- Front face of a 4U rack computer case: air intake, controls, and the link between body and rack ears.
- x from the centreline, positive to the left as seen from the front; depth from the front face, z from the lower edge; height at most 177.8.
- Tray: 430 wide outside, floor underside z = 1, M3 threads 12 deep at x = -190, 0, 190.
- Lid: top face z = 175.7, front edge 10 deep; it must slide in under this part from behind.
- Ears clamp on both sides with M4 screws 15 deep at z = 37.5, 88.5 and 139.5, into nuts in the tray.
- Two 120 mm fans at x = ±120, z = 88.5, holes 105 apart, with foam in front. They draw 14 l/s.
- Control board, top face 14 behind the front: USB sockets 14.4 x 7 at x = -9, 3 mm lamps at x = 4, 6.5 mm buttons at x = 14, each at z = 130.75 and 140.25. Fixings at (21.5, 146.5) and (-20, 122.5).
- Dusty rooms; 3,000 a year.

Everything here hangs on one flat face, so I make it one sheet of 1.0 mm DC01 steel with four flanges. Turret punching makes the many slots without a special die; then it is folded and powder coated, with the earthing seats left bare.

The flanges wrap the body. The lower one passes under the floor, and the upper one covers the lid's edge with 0.3 mm of play. Both are 18 mm deep, so the lid tucks in by 8 mm. The side flanges are 22 mm deep to reach past the ear screws at 15 mm, which clamp them against the tray.

Each fan has 94 staggered slots, 16 x 3 mm, about 43 cm² open. Both together pass 14 l/s at 1.6 m/s. Fan and floor screws are countersunk to lie flush.

Port, lamp and button holes leave 0.25 to 0.35 mm all round. The control board's fixings are holes for blind clinched standoffs, so no screw head shows in front.

The model, in CadQuery:

```python
"""Front panel.

x and z are the brief's. y runs forward from the case's rear wall, so the front face is at y = 350.
The control board's points (USB_U, LED_U, SWITCH_U, PCB_HOLES) count to the right as seen from the front, against x.
"""

import cadquery as cq

W, D, H = 430, 350, 177  # over the tray's sides; rear wall to front face; EIA-310 4U panel
T, R = 1, 1  # sheet and inside bend radius; the brushed break of its cut edges is left off
BEND = R + T  # what a bend takes from an outside size
PLAY = 0.3  # between flanges that slide over each other
SIDE = W / 2
OUTER = SIDE + PLAY + T  # outside of the lid's and the front panel's side flanges
MID = H / 2
FRONT_FLANGE = 18
FRONT_SIDE = 22  # the front panel's side flanges, which the ears clamp
STANDOFF_D = 4.2
FAN_X = (-120, 120)
FAN_P = 105
INLET_SLOT, INLET_PITCH, INLET_ROWS, INLET_COLUMNS = (16, 3), (23, 5), 21, 5
PCB_Z = 135.5
PCB_HOLES = [(-21.5, 11), (20, -13)]
ROWS = (4.75, -4.75)
USB_U = 9
LED_U = -4
SWITCH_U = -14
USB_FLARE = (14.4, 7)
LED_D = 3
CAP_D = 6.5
EAR_SCREW_Y, EAR_SCREW_Z = -15, (-51, 0, 51)
FLUSH_SCREW = (3, 0.5, 5, 5, 0)
EAR_SCREW = (4, 0.7, 10, 8, 3.1)
FAN_SCREW = (5, -2, 10, 6.7, 0)
CLEAR = 0.5  # a clearance hole over its screw
SINK = 0.7  # depth of a coined countersink, in thicknesses


def block(width, back, front, height, along, radius):
    """A block centred on the panel, its two front edges along an axis rounded."""
    return (
        cq.Workplane("XY", origin=(0, back, MID))
        .box(width, front - back, height, centered=(True, False, True))
        .edges(f">Y and |{along}")
        .fillet(radius)
    )


def countersink(body, workplane, points, screw):
    return (
        body.copyWorkplane(workplane)
        .pushPoints(points)
        .cskHole(screw[3] - 2 * SINK * T, screw[3], 90, depth=T)
    )


# top and bottom flanges
back, width = D - FRONT_FLANGE, 2 * (OUTER - BEND)
front = block(width, back, D, H, "X", BEND).cut(block(width, back, D - T, H - 2 * T, "X", R))

# side flanges
back, height = D - FRONT_SIDE, H - 2 * BEND
sides = block(2 * OUTER, back, D, height, "Z", BEND).cut(
    block(2 * (OUTER - T), back, D - T, height, "Z", R)
)
front = front.union(sides)

# fan inlets
for x in FAN_X:
    for columns, rows in ((INLET_COLUMNS, INLET_ROWS // 2), (INLET_COLUMNS - 1, INLET_ROWS // 2 + 1)):
        slots = (
            cq.Workplane("XZ", origin=(x, D, MID))
            .rarray(INLET_PITCH[0], 2 * INLET_PITCH[1], columns, rows)
            .slot2D(*INLET_SLOT)
            .extrude(T)
        )
        front = front.cut(slots)

# openings for the board's sockets, lights, switches and standoffs
openings = (
    cq.Workplane(cq.Plane((0, D, PCB_Z), (-1, 0, 0), (0, 1, 0)))
    .pushPoints([(USB_U, v) for v in ROWS])
    .rect(USB_FLARE[0] + CLEAR, USB_FLARE[1] + CLEAR)
    .extrude(-T)
    .edges("|Y")
    .fillet(1)
    .pushPoints([(LED_U, v) for v in ROWS])
    .circle((LED_D + CLEAR) / 2)
    .extrude(-T)
    .pushPoints([(SWITCH_U, v) for v in ROWS])
    .circle(CAP_D / 2 + 0.35)
    .extrude(-T)
    .pushPoints(PCB_HOLES)
    .circle(STANDOFF_D / 2)
    .extrude(-T)
)
front = front.cut(openings)

# screw holes
front = countersink(
    front,
    cq.Workplane(cq.Plane((0, D, MID), (-1, 0, 0), (0, 1, 0))),
    [(x + dx / 2, dz / 2) for x in FAN_X for dx in (-FAN_P, FAN_P) for dz in (-FAN_P, FAN_P)],
    FAN_SCREW,
)
front = countersink(front, cq.Workplane("YX"), [(D - 12, x) for x in (-190, 0, 190)], FLUSH_SCREW)
ear_holes = (
    cq.Workplane("YZ")
    .pushPoints([(D + EAR_SCREW_Y, MID + z) for z in EAR_SCREW_Z])
    .circle((EAR_SCREW[0] + CLEAR) / 2)
    .extrude(OUTER + T, both=True)
)
front = front.cut(ear_holes)

result = front
```
